The nose of an indoor robot needs a glossy black front that also holds two ultrasonic sensors. Its outer face has a 620 mm radius across the nose, 75 mm corners and straight sides at x ±203; its foremost point is at y −174, measured from the drive axle. A ledge on the shell runs along under it. The ledge's inner corner is 232 mm above the floor at the nose and rises smoothly to 298 mm at y −24, where the black front ends; from that corner its face falls outward, 14 mm over 9.8 mm. A light ring starts at 308 mm. At 232 mm up the plastic shell lies 3.1 mm behind the outer face, and above that it leans away by 1.5°, so at the ends of the ledge it lies 4.8 mm behind. The sensors have M18 threads and nuts, and sit at x ±113, 275 mm up, square to the face. Behind each of them the shell has a 38 mm opening. They must come away with the shell. Volume: 120 a year.

Every line up this face is vertical, so the surface bends one way only and can be unrolled. That allows a flat laser cut from black acrylic and one hot bend over a form, with no mould to pay for at 120 a year. Acrylic also comes with the gloss.

The sheet is 3 mm, which fits the 3.1 mm in front of the shell. Unrolled it is about 610 mm long. The lower edge follows the ledge's inner corner, 0.2 mm above it, and the top stops at 307.8 mm, just under the light ring. The height therefore falls from about 76 mm at the nose to under 10 mm at the ends.

The lower edge is square and the ledge falls away under it, which leaves a gap below the outer face of about 4.6 mm at the nose and 7 mm at the ends. So the band doesn't rest on the ledge, and glue belongs behind its foot at the nose, where the shell is 0.1 mm away.

The shell leans away behind the upper part, so foam tape fills that gap. The tape also carries the band: with its sensors it weighs about 0.2 kg, or 2 N on over 60 cm² of tape. Two 18.5 mm holes take the sensors, which clamp to the band with their own nuts and lift off with it.

The part in build123d (millimetres):

```python
"""Band. A strip of one thickness, bent round the nose; its lower edge follows the shell's ledge."""

import math
from itertools import accumulate
from build123d import *

BODY_HALF, BODY_FRONT, BODY_BOW, BODY_CORNER = 203, -174, 620, 75  # the band's outer face
BODY_REAR = 400  # rear end of the robot's body; it only closes the outline, from which the band takes the nose
SHELL_TOP = 308
LEDGE_LOW = 232
LEDGE_HIGH = 298
LEDGE_RUN = 150
BAND_T, BAND_GAP = 3, 0.2
BAND_TOP = SHELL_TOP - BAND_GAP
STRETCHES = (8, 8, 6, 2, 8, 2, 8, 2, 6, 8)  # points on each stretch of a cover's outline
SONAR_X = 113
SONAR_Z = 275
SONAR_D = 18
DOWN = (Align.CENTER, Align.CENTER, Align.MAX)
SIDES = (-1, 1)


def sin(degrees):
    return math.sin(math.radians(degrees))


def cos(degrees):
    return math.cos(math.radians(degrees))


def at(origin, z=(0, 0, 1), x=None):
    return Plane(origin, x or ((0, 1, 0) if abs(z[0]) > 0.9 else (1, 0, 0)), z).location


def drill(places, d, deep):
    with Locations(*places):
        Cylinder(d / 2, deep, align=DOWN, mode=Mode.SUBTRACT)


def plan(out, front=None, bow=BODY_BOW):
    """Points round the body, out from the band's face: bowed nose, round corners, straight sides and tail."""
    half, corner, rear = BODY_HALF + out, BODY_CORNER + out, BODY_REAR + out
    front, bow = (BODY_FRONT - out, bow + out) if front is None else (front, bow)
    cx = half - corner
    turn = math.asin(cx / (bow - corner))
    cy, level = front + bow - (bow - corner) * math.cos(turn), BODY_FRONT + LEDGE_RUN

    def arc(x, y, r, a, b):
        return lambda t: (x + r * math.sin(a + (b - a) * t), y - r * math.cos(a + (b - a) * t))

    def line(x0, y0, x1, y1):
        return lambda t: (x0 + (x1 - x0) * t, y0 + (y1 - y0) * t)

    q, back = math.pi / 2, rear - corner
    stretches = [arc(0, front + bow, bow, -turn, turn), arc(cx, cy, corner, turn, q), line(half, cy, half, level), line(half, level, half, back),
                 arc(cx, back, corner, q, 2 * q), line(cx, rear, -cx, rear), arc(-cx, back, corner, 2 * q, 3 * q),
                 line(-half, back, -half, level), line(-half, level, -half, cy), arc(-cx, cy, corner, -q, -turn)]
    return [f(k / n) for f, n in zip(stretches, STRETCHES) for k in range(n)]


def ring(out, z, **nose):
    return [Vector(x, y, z) for x, y in plan(out, **nose)]


def skin(rings, wall=0.0, shut=1, curved=()):
    """A solid through rings of points, bottom to top; it runs straight between them, but bends through those numbered in curved.
    With wall: the room inside it, shut at the top (1) or the bottom (-1)."""
    count = len(rings[0])
    if wall:
        moved = []
        for i, row in enumerate(rings):
            moved.append([])
            for k, p in enumerate(row):
                along = (row[(k + 1) % count] - p).normalized() + (p - row[k - 1]).normalized()
                normals = [along.cross(rings[j + 1][k] - rings[j][k]).normalized() for j in (i - 1, i) if 0 <= j < len(rings) - 1]
                if len(normals) == 2:
                    way = (normals[0] + normals[1]) / (1 + normals[0].dot(normals[1]))
                else:  # an end ring stays level: one wall inside the shut end, flush at the open one
                    n, rise = normals[0], shut * ((i > 0) == (shut > 0))
                    way = Vector(n.X, n.Y, 0) * ((1 - n.Z * rise) / (n.X ** 2 + n.Y ** 2)) + Vector(0, 0, rise)
                moved[-1].append(p - way * wall)
        rings = moved
    starts = [0, *accumulate(STRETCHES)]
    wires = [Wire([Edge.make_spline([row[k % count] for k in range(a, b + 1)], parameters=list(range(b - a + 1))) for a, b in zip(starts, starts[1:])]) for row in rings]
    if not curved:
        return Solid.make_loft(wires, ruled=True)
    seams = [k for k in range(len(wires)) if k not in curved]
    bands = [Shell.make_loft(wires[a:b + 1], ruled=b == a + 1) for a, b in zip(seams, seams[1:])]
    return Solid(Shell([Face(wires[0]), *(face for band in bands for face in band.faces()), Face(wires[-1])]))


def ledge_z(y):
    """Height of the band's lower edge, which sweeps up round the corners."""
    t = min(max((y - BODY_FRONT) / LEDGE_RUN, 0), 1)
    return LEDGE_LOW + (LEDGE_HIGH - LEDGE_LOW) * t * t * (3 - 2 * t)


def swept_ring(out, rise):
    heights = [ledge_z(y) + rise for _, y in plan(0)]
    return [Vector(*plan(out(z))[k], z) for k, z in enumerate(heights)]


def outline(out):
    """The body's plan as a sketch of arcs and lines, out from the band's face."""
    points, starts = plan(out), [0, *accumulate(STRETCHES)]
    with BuildSketch(mode=Mode.PRIVATE) as shape:
        with BuildLine():
            for k in (0, 1, 4, 6, 9):
                ThreePointArc(points[starts[k]], points[starts[k] + STRETCHES[k] // 2], points[starts[k + 1] % len(points)])
            for a, b in ((2, 4), (5, 6), (7, 9)):
                Line(points[starts[a]], points[starts[b]])
        make_face()
    return shape.sketch


def below_ledge(inner):
    """What lies under the band's lower edge, as far in as inner."""
    return skin([ring(2, LEDGE_LOW - 5), swept_ring(lambda z: 2, BAND_GAP), swept_ring(lambda z: inner, BAND_GAP), ring(inner, SHELL_TOP + 5)])


def nose_strip(outer, inner, end):
    """A strip round the nose in plan, as far back as end."""
    with BuildSketch(mode=Mode.PRIVATE) as strip:
        add(outline(outer))
        add(outline(inner), mode=Mode.SUBTRACT)
        with Locations((0, end)):
            Rectangle(3 * BODY_HALF, 2 * BODY_REAR, align=(Align.CENTER, Align.MIN), mode=Mode.SUBTRACT)
    return strip.sketch


SONAR_ANGLE = math.degrees(math.asin(SONAR_X / BODY_BOW))
SONARS = [at((s * SONAR_X, BODY_FRONT + BODY_BOW * (1 - cos(SONAR_ANGLE)), SONAR_Z), (s * sin(SONAR_ANGLE), -cos(SONAR_ANGLE), 0), (0, 0, 1)) for s in SIDES]

with BuildPart() as band:
    with BuildSketch(Plane.XY.offset(LEDGE_LOW - 1)):
        add(nose_strip(0, -BAND_T, BODY_FRONT + LEDGE_RUN))
    extrude(amount=BAND_TOP - LEDGE_LOW + 1)
    add(below_ledge(-BAND_T - 2), mode=Mode.SUBTRACT)
    drill([place * Pos(0, 0, 1) for place in SONARS], SONAR_D + 0.5, BAND_T + 2)

result = band.part
```
